- Moving plate of a dispensing head's upright axis: 50 mm travel, 2 kg tool, 3 m/s². 250 a year.
- Datum: the guide blocks' mounting face; points are (x, z) in mm with the slide up.
- Guide blocks: 32 x 42, centred at (12, 83) and (12, 126), M3 threads 25 x 20 apart.
- Tool bar, in front: M4 clearance holes (±26, 5), holes for 4 mm dowels (±18, 5); 64 wide, with an 8 thick stem rising inside the cover.
- Belt clamp: seat at x -5.9, z 100 to 114, reaching left to x -17.4; M3 screws at z 103 and 111, 3.75 ahead of datum.
- Sensor flag: seat at x -30.4, M3 screws at z 91 and 97, 5 ahead of datum.
- Spring post: M4 at (33.5, 54).
- Fixed buffers at x -27.5: faces at z 12 and 36, each met 2 past travel, up to 300 N.
- Cover: sides ±38.8, front 21.8 ahead.

The slide links blocks, belt, tool and stops, and its weight is lifted at every stroke. I mill it from 6061-T6 plate, 10 mm thick, and cut the outline down to what the neighbours need. With the 8 mm stem in front, 3.8 mm stays free to the cover.

The main web runs from the clamp's seat at x -5.9 to x 30, just past the blocks. Its eight M3 heads are sunk 3.5 mm, which keeps them 0.5 mm clear of the stem. A 10 mm high crossbar at the foot takes the tool bar's screws and dowels.

The buffers set two edges: the crossbar's top at z 10 and a left ear's underside at z 88. The ear also carries the flag. Its top slopes down toward the web to pass under the belt clamp, which leaves 8 mm at the root. There 300 N at 21.6 mm gives 300 x 21.6 / 107 = 61 MPa, well within the alloy's strength. The corner above the root has a radius of 2.5 mm and ends at z 99.2, 0.8 mm below the clamp's seat. The 3.5 mm of the other inside corners would end at z 100.5, 0.5 mm up the seat, and hold the pad's lower edge 0.04 mm off.

A small ear on the right takes the spring post.

The model, in CadQuery:

```python
"""Z slide. The crossbar takes the tool bar; it and the left ear meet the buffers; the right ear takes the spring."""

import cadquery as cq

SHEET = 1.2                                   # every cover and bracket
PITCH = {3: 0.5, 4: 0.7, 5: 0.8}
CLEAR = {3: 3.4, 4: 4.5, 5: 5.5}
COUNTERBORE = {3: 6, 4: 7.5, 5: 9}
DOWEL_TIGHT = 3.98
MILLED_R = 3.5                                # inside corners of milled outlines
OVERRUN = 2                                   # from each end of travel to its buffer
BUFFER_H = 8
PULLEY_R = 6.1
JAW_SCREWS = 8
JAW_SCREW_OFF = 11.5
PAD_T = 4
CLAMP_FACE = PULLEY_R + PAD_T                 # from the middle of the loop to the pad's seat
MGN15 = dict(w=15, h=10, pitch=40, sink=4.5, block_w=32, block_l=42, block_h=16, gap=4, across=25, along=20, thread=4)
Z_TRAVEL = (0, 50)
BACK_T = 8
Z_RAIL_X = 12
Z_BLOCKS_Z = (83, 126)
Z_MOTOR = (-16, 130)
Z_BELT_Y = -16.25
SLIDE_Y, SLIDE_T, SLIDE_RIGHT, SLIDE_H = -BACK_T - MGN15["block_h"], 10, 30, 147
SLIDE_LEFT = Z_MOTOR[0] + CLAMP_FACE
Z_CLAMP_Z = 107
BAR_HALF = 32
BAR_H = 10
BAR_SCREW_X = 26
BAR_DOWEL_X = 18
STOP_H = 8
STOP_Z = BAR_H + OVERRUN + BUFFER_H
EAR_Z, EAR_H = STOP_Z + STOP_H + BUFFER_H + OVERRUN + Z_TRAVEL[1], 12
EAR_ROOT, EAR_TIP, Z_VANE_H = 8, 9, 9.5                             # the ear slopes under the belt's clamp
EAR_R = 2.5                                   # the corner above the ear's root ends below the clamp's seat
Z_SENSOR = (-31, -BACK_T, EAR_Z + Z_VANE_H - 1.5)
SPRING_X = 33.5
SPRING_POSTS_Z = (54, 147)


def pair(spacing, middle=0):
    return (middle - spacing / 2, middle + spacing / 2)


def tapped(part, size, depth, x, points):
    """Blind threads at points (z, y) on a left face at x, drilled three pitches deeper."""
    return (
        part.copyWorkplane(cq.Workplane("ZY", origin=(x, 0, 0)))
        .pushPoints(points)
        .cboreHole(size - PITCH[size], size, depth, depth + 3 * PITCH[size])
    )


Z_BLOCK_HOLES = [(x, z) for middle in Z_BLOCKS_Z for z in pair(MGN15["along"], middle) for x in pair(MGN15["across"], Z_RAIL_X)]
Z_FLAG_HOLES = [(SLIDE_Y - SLIDE_T / 2, z) for z in pair(6, EAR_Z + EAR_H / 2)]
EAR_X = Z_SENSOR[0] + SHEET / 2
BAR_DOWELS = [(x, BAR_H / 2) for x in (-BAR_DOWEL_X, BAR_DOWEL_X)]

low, high = pair(10, SPRING_POSTS_Z[0])
slide = (
    cq.Workplane("XZ")
    .polyline([
        (-BAR_HALF, 0), (SLIDE_RIGHT, 0), (SLIDE_RIGHT, low), (SPRING_X + 4.5, low), (SPRING_X + 4.5, high), (SLIDE_RIGHT, high),
        (SLIDE_RIGHT, SLIDE_H), (SLIDE_LEFT, SLIDE_H), (SLIDE_LEFT, EAR_Z + EAR_ROOT), (EAR_X + EAR_TIP, EAR_Z + EAR_H), (EAR_X, EAR_Z + EAR_H),
        (EAR_X, EAR_Z), (SLIDE_LEFT, EAR_Z), (SLIDE_LEFT, BAR_H), (-BAR_HALF, BAR_H),
    ])
    .close()
    .extrude(SLIDE_T)
)

# inside corners
slide = (
    slide.edges("|Y")
    .edges(cq.selectors.BoxSelector((SLIDE_LEFT - 1, -SLIDE_T, BAR_H - 1), (SLIDE_RIGHT + 1, 0, EAR_Z + 1)))
    .fillet(MILLED_R)
)
slide = (
    slide.edges("|Y")
    .edges(cq.selectors.NearestToPointSelector((SLIDE_LEFT, -SLIDE_T / 2, EAR_Z + EAR_ROOT)))
    .fillet(EAR_R)
)

# holes from the front
front = cq.Workplane("XZ", origin=(0, -SLIDE_T, 0))
slide = slide.copyWorkplane(front).pushPoints(Z_BLOCK_HOLES).cboreHole(CLEAR[3], COUNTERBORE[3], 3.5)
slide = (
    slide.copyWorkplane(front)
    .pushPoints([(-BAR_SCREW_X, BAR_H / 2), (BAR_SCREW_X, BAR_H / 2), (SPRING_X, SPRING_POSTS_Z[0])])
    .hole(4)
)
slide = slide.copyWorkplane(front).pushPoints(BAR_DOWELS).hole(DOWEL_TIGHT)

# threads for the belt's clamp and the flag
slide = tapped(slide, 3, 9, SLIDE_LEFT, [(z, Z_BELT_Y - JAW_SCREW_OFF - SLIDE_Y) for z in pair(JAW_SCREWS, Z_CLAMP_Z)])
slide = tapped(slide, 3, 6.5, EAR_X, [(z, y - SLIDE_Y) for y, z in Z_FLAG_HOLES])

result = slide
```
